- Top plate of a small vertical ball-screw axis. It carries the motor, the upper bumper, a sensor board and a cable bracket.
- Origin on the screw's axis, x to the right, y to the rear.
- Head plate: its face is at y = 15. M3 screws enter it at x = 15.25, 25.75 and 36.25, and 3 mm pins at x = -10.5 and 31.
- Motor: 25 mm square, 20 mm pilot, M3 at 45° and 225° on a 28 mm circle, shaft 16 mm long. The coupling's top is 10 mm below its flange. The leads come out on the left, 12 mm wide.
- Bumper below: M3 at (31, -5). Board above: M3 at (20.5, 2.5) and (41.5, 2.5).
- Bracket on the front at y = -14, M3 at x = -17 and 36.25.
- Carriage force up to 90 N.
- 40 a year.

Many holes from three sides in a small block make this a milled part, from 6061-T6, anodised.

The thickness is 8 mm. The coupling allows 10 mm below the motor's flange, so 2 mm stay free and the shaft still reaches 6 mm into it. In the rear edge, 8 mm leaves 2.3 mm of metal above and below each 3.4 mm screw hole.

The plate is 68 x 29 mm. Its pilot bore is 0.05 mm over the motor's 20 mm, and a round and a diamond pin at the rear set it on the head plate, so that motor and screw line up again after service.

The three long holes run front to back at x = 15.25, 25.75 and 36.25, clear of the threads for board and bumper. The last also takes a screw through the bracket. The bracket's other thread is in the front at x = -17. A 12 mm notch in the left edge lets the motor's leads pass down.

The part in build123d (millimetres):

```python
"""Motor plate. Top of the head, about the ball screw's axis: seat of the motor, the home board and the chain bracket."""

import math
from build123d import *

UP = (0, 0, 1)
RIGHT = (1, 0, 0)
FORE = (0, -1, 0)
AFT = (0, 1, 0)
HANGING = (Align.CENTER, Align.CENTER, Align.MAX)
CLEAR = {3: 3.4, 4: 4.5, 5: 5.5, 6: 6.6}
EASY = 0.02
PILOT = 0.05
LEAD_IN = 0.4


def grid(xs, ys):
    return [(x, y) for x in xs for y in ys]


def row(count, pitch, middle=0):
    return [middle + (k - (count - 1) / 2) * pitch for k in range(count)]


def shifted(points, dx, dy=0):
    return [(x + dx, y + dy) for x, y in points]


def at_z(points, z):
    return [(x, y, z) for x, y in points]


BUMPER_HOLE = 3
HEAD_RIGHT = 47
SCREW_Z = 15
HEAD_DOWEL = (3, 10)
Z_BUMPER_Z = 20
MOTOR_PLATE_Y, MOTOR_PLATE_T, MOTOR_PLATE_H, MOTOR_PLATE_LEFT = 37, 8, 29, -21
MOTOR_W = 25
MOTOR_PILOT = 20
LEAD_NOTCH_W = 12
MOTOR_DOWEL_X = (-10.5, 31)
MOTOR_HOLES = [(14 * math.cos(math.radians(a)), 14 * math.sin(math.radians(a))) for a in (45, 225)]
HOME_X = 31
HOME_HOLE_PITCH = 21
HOME_HOLES = grid(row(2, HOME_HOLE_PITCH), [2])
MOTOR_PLATE_SCREW_X = row(3, HOME_HOLE_PITCH / 2, HOME_X - HOME_HOLE_PITCH / 4)  # one left of the board's screws, two midway between them and the bumper
BRACKET_SCREWS = grid((-17, MOTOR_PLATE_SCREW_X[-1]), [MOTOR_PLATE_Y + MOTOR_PLATE_T / 2])


def facing(points, way):
    """Places at the points, their z along way."""
    return [Plane(origin=p, x_dir=RIGHT if way[0] == 0 else AFT, z_dir=way).location for p in points]


def bore(points, way, d, depth):
    """Round holes into the face that looks along way."""
    with Locations(*facing(points, way)):
        Cylinder(d / 2, depth, align=HANGING, mode=Mode.SUBTRACT)


def seat(points, way, d, depth):
    """Fitting bores with a lead-in."""
    bore(points, way, d, depth)
    with Locations(*facing(points, way)):
        Cone(d / 2, d / 2 + LEAD_IN, LEAD_IN, align=HANGING, mode=Mode.SUBTRACT)


def field(xs, ys, r=0, mode=Mode.ADD):
    """A rectangle of a sketch between two xs and two ys, its corners rounded by r."""
    with Locations((sum(xs) / 2, sum(ys) / 2)):
        if r:
            RectangleRounded(xs[1] - xs[0], ys[1] - ys[0], r, mode=mode)
        else:
            Rectangle(xs[1] - xs[0], ys[1] - ys[0], mode=mode)


def span(size, middle=0):
    return middle - size / 2, middle + size / 2


def home_screw_spots():
    return shifted(HOME_HOLES, HOME_X, 0.5)


t = MOTOR_PLATE_T
with BuildPart() as plate:
    with BuildSketch():
        field((MOTOR_PLATE_LEFT, HEAD_RIGHT), (SCREW_Z - MOTOR_PLATE_H, SCREW_Z))
        field((MOTOR_PLATE_LEFT - LEAD_NOTCH_W, -MOTOR_W / 2), span(LEAD_NOTCH_W), 3.5, Mode.SUBTRACT)  # the motor's leads lie in it
    extrude(amount=t)
    seat([(0, 0, t)], UP, MOTOR_PILOT + PILOT, t)
    bore(at_z(MOTOR_HOLES, t), UP, CLEAR[3], t)
    bore([(HOME_X, SCREW_Z - Z_BUMPER_Z, t)], UP, BUMPER_HOLE, t)
    bore(at_z(home_screw_spots(), t), UP, 3, t)
    bore([(x, SCREW_Z, t / 2) for x in MOTOR_PLATE_SCREW_X], AFT, CLEAR[3], MOTOR_PLATE_H)
    seat([(x, SCREW_Z, t / 2) for x in MOTOR_DOWEL_X], AFT, HEAD_DOWEL[0] + EASY, HEAD_DOWEL[1] / 2 + 1)
    bore([(BRACKET_SCREWS[0][0], SCREW_Z - MOTOR_PLATE_H, t / 2)], FORE, 3, MOTOR_PLATE_H - SCREW_Z)

result = plate.part
```
